In the latch of a folding drone arm, a hand lever pulls on a threaded link. This small pivot connects the two: the lever turns on it, and the link screws into it.

- The lever's bore is 7.00 mm and the lever is 14 mm wide, with a 4.4 mm slot in the middle for the link.
- The link is 4 mm thick with an M4 x 0.5 thread, and enters square to the pivot's axis at mid-length. It is turned to set the latch, and about 6 mm of it engages.
- The link pulls 480 N when shut, and about 530 N as the lever passes its dead centre.
- The lever swings 120° each time an arm is folded, for years, in dust and damp.
- 1,200 a year.

The pull enters in the middle and leaves through the lever on both sides of its slot, so the barrel bends exactly where the thread weakens it. With 265 N on each side, centred 4.6 mm out, that is at most 1.2 N m. The section left beside a 4 mm hole then sees about 170 MPa. 42CrMo4 carries this easily, and its fine thread stands repeated setting better than one in aluminium would.

I turn it from bar to 6.94 mm, which gives 0.06 mm of play in the lever's bore. It is 14 mm long, flush with the lever, and has 0.3 mm chamfers to enter the bore. The M4 x 0.5 thread goes right through, so the link can be set without meeting a bottom. Nickel plating keeps off rust.

The model, in build123d:

```python
"""Lever barrel."""

from collections import namedtuple
from build123d import *

Hole = namedtuple("Hole", "at along d depth kind through fine", defaults=("drill", True, None))
LEFT = (-1, 0, 0)
STANDING = (Align.CENTER, Align.CENTER, Align.MIN)
PITCH = {2: 0.4, 2.5: 0.45, 3: 0.5, 4: 0.7, 6: 1}
LEAD_IN = 0.3


def facing(at, z, x=None):
    return Plane(origin=at, z_dir=z, x_dir=x).location


TONGUE_T = 14
BARREL_D = 7
LINK_D = 4
LINK_FINE = 0.5
LEG_D = 12


def outline(points, plane=Plane.XY):
    """A polygon; a third number rounds that corner."""
    with BuildSketch(plane) as sketch:
        Polygon(*[p[:2] for p in points], align=None)
        for x, y, *radius in points:
            if radius:
                fillet(sketch.vertices().sort_by_distance((x, y, 0))[0], radius[0])
    return sketch.sketch


def turn(profile):
    outside, inside = profile
    revolve(outline(outside + inside[::-1], Plane.XZ), Axis.Z)


def rod(at, along, d, length, mode=Mode.ADD):
    with Locations(facing(at, along)):
        Cylinder(d / 2, length, align=STANDING, mode=mode)


def led_in(h):
    """Bores, seats and sockets have a chamfered mouth."""
    return h.d > LINK_D if h.kind in ("ream", "bore", "mouth") else h.kind == "flat" and h.d > LEG_D and not h.through


def drill(holes):
    for h in holes:
        if h.depth:
            rod(h.at, h.along, h.d, h.depth, Mode.SUBTRACT)
        if led_in(h):
            with Locations(facing(h.at, h.along)):
                Cone(h.d / 2 + LEAD_IN, h.d / 2 - LEAD_IN, 2 * LEAD_IN, align=STANDING, mode=Mode.SUBTRACT)
        if h.kind == "tap" and not h.through:
            rod(h.at, h.along, h.d - PITCH[h.d], h.depth + 3 * PITCH[h.d], Mode.SUBTRACT)


BARREL_R = BARREL_D / 2 - 0.03
BARREL = ([(BARREL_R - 0.3, -TONGUE_T / 2), (BARREL_R, 0.3 - TONGUE_T / 2), (BARREL_R, TONGUE_T / 2 - 0.3), (BARREL_R - 0.3, TONGUE_T / 2)], [(0, -TONGUE_T / 2), (0, TONGUE_T / 2)])
BARREL_HOLES, LEVER_BARREL_HOLES = ([Hole((BARREL_D / 2, 0, 0), LEFT, LINK_D, BARREL_D, "tap", fine=fine)] for fine in (None, LINK_FINE))
tapped = LEVER_BARREL_HOLES

with BuildPart() as part:
    turn(BARREL)
    drill(tapped)

result = part.part
```
